Needed at 100 a year, this bar holds a welding torch's clamp away from a robot's tool flange. With the origin at the middle of the flange's face and z outward, it stands in an adapter's groove, 20.15 mm wide along x with its floor at z = 7 and top at z = 10, over two 6.6 mm holes at x = ±8; four flange screws at x and y = ±17.7 mm, in 11 mm recesses, must stay within a key's reach. The clamp is centred at x = 168, z = 122 with its axis leaning 15° back toward the flange's axis, its flat underside is 11 mm below that centre, its 5.5 mm holes lie 46 and 62 mm from the torch's axis, a 50 mm torch collar sits under it, and the load is at most 5 kg at the clamp.

The bar has to hold an angle between two flat seats, so I mill it in one piece from 6061-T6 plate rather than bend or weld it. It is 20 mm wide throughout, which fits the groove and leaves the four flange screws open on both sides.

The foot is 32 mm long and takes two M6 threads, 15.5 mm deep. From there the bar slopes up and tapers from about 23 to 16 mm in depth. At the deep end, 5 kg at the clamp gives 49 N x 184 mm / 1,730 = 5 MPa, so stiffness and thread depth set the size.

The upper seat leans 15° with the clamp. It is 14 mm thick, enough for two M5 threads 9.5 mm deep with the drill's point still covered. It ends 36 mm from the torch's axis, 11 mm clear of the collar. Large radii join the slope to both ends.

The part in FreeCAD (millimetres):

```python
"""Bracket arm."""

import math

import FreeCAD as App
import Part
from FreeCAD import Vector

BRACKET_DISC_T = 10
BRACKET_W = 20
BRACKET_FOOT = 16
BRACKET_SCREW_X = (-8, 8)
BRACKET_GROOVE = 3
CLAMP_AT, TORCH_LEAN = (168, 122), 15
CLAMP_D = 62
CLAMP_T = 22
CLAMP_TAIL = 75
CLAMP_SCREW_X = (-62, -46)
KNEE_T = 14
PITCH = {2.5: 0.45, 3: 0.5, 4: 0.7, 5: 0.8, 6: 1, 8: 1.25, 16: 2}
DOWN = Vector(0, 0, -1)
FLIP = App.Rotation(Vector(1, 0, 0), 180)


def outline(points):
    """A face in the XZ plane through corners (u, v); a third figure rounds the corner."""
    corners = [Vector(p[0], 0, p[1]) for p in points]
    ends = []
    for i, p in enumerate(points):
        corner = corners[i]
        if len(p) < 3:
            ends.append((corner, corner, corner))
            continue
        size = p[2]
        before = (corners[i - 1] - corner).normalize()
        after = (corners[(i + 1) % len(corners)] - corner).normalize()
        half = before.getAngle(after) / 2
        start = corner + before * (size / math.tan(half))
        middle = corner + (before + after).normalize() * (size / math.sin(half) - size)
        end = corner + after * (size / math.tan(half))
        ends.append((start, middle, end))
    edges = []
    for i, (start, middle, end) in enumerate(ends):
        edges.append(Part.LineSegment(ends[i - 1][2], start).toShape())
        if len(points[i]) > 2:
            edges.append(Part.Arc(start, middle, end).toShape())
    return Part.Face(Part.Wire(edges))


def holes(part, places, d, depth):
    for at in places:
        hole = Part.makeCylinder(d / 2, depth, Vector(0, 0, 0), DOWN)
        part = part.cut(hole.transformed(at.toMatrix()))
    return part


def tap_drill(m, depth):
    """Diameter and full depth of the drill for a blind thread."""
    return m - PITCH[m], depth + 2 * PITCH[m]


def blind_holes(part, places, d, depth):
    """With the drill's point."""
    part = holes(part, places, d, depth)
    for at in places:
        point = Part.makeCone(d / 2, 0, 0.3 * d, Vector(0, 0, -depth), DOWN)
        part = part.cut(point.transformed(at.toMatrix()))
    return part


def tapped(part, places, m, depth):
    """Blind threads, with the drill's hole under them."""
    part = holes(part, places, m, depth)
    return blind_holes(part, places, *tap_drill(m, depth))


CLAMP_PLACE = App.Placement(Vector(CLAMP_AT[0], 0, CLAMP_AT[1]), App.Rotation(Vector(0, 1, 0), -TORCH_LEAN))
BRACKET_SEAT = BRACKET_DISC_T - BRACKET_GROOVE
ARM_THREADS = [
    ([App.Placement(Vector(x, 0, BRACKET_SEAT), FLIP) for x in BRACKET_SCREW_X], 6, 15.5),
    ([CLAMP_PLACE * App.Placement(Vector(x, 0, -CLAMP_T / 2), App.Rotation()) for x in CLAMP_SCREW_X], 5, 9.5),
]


def make_bracket_arm():
    def knee(x, z):
        p = CLAMP_PLACE.multVec(Vector(x, 0, z - CLAMP_T / 2))
        return p.x, p.z

    z, end = BRACKET_DISC_T, -CLAMP_D / 2 - 5
    profile = outline([
        (-BRACKET_FOOT, BRACKET_SEAT),
        (BRACKET_FOOT, BRACKET_SEAT),
        (BRACKET_FOOT, z + 9, 12),
        (*knee(-66, -KNEE_T), 20),
        (*knee(end, -KNEE_T), 3),
        knee(end, 0),
        knee(-CLAMP_TAIL, 0),
        (-BRACKET_FOOT, z + 17, 12),
    ])
    part = profile.translated(Vector(0, BRACKET_W / 2, 0)).extrude(Vector(0, -BRACKET_W, 0))
    for threads in ARM_THREADS:
        part = tapped(part, *threads)
    return part


result = make_bracket_arm()
Part.show(result)
```
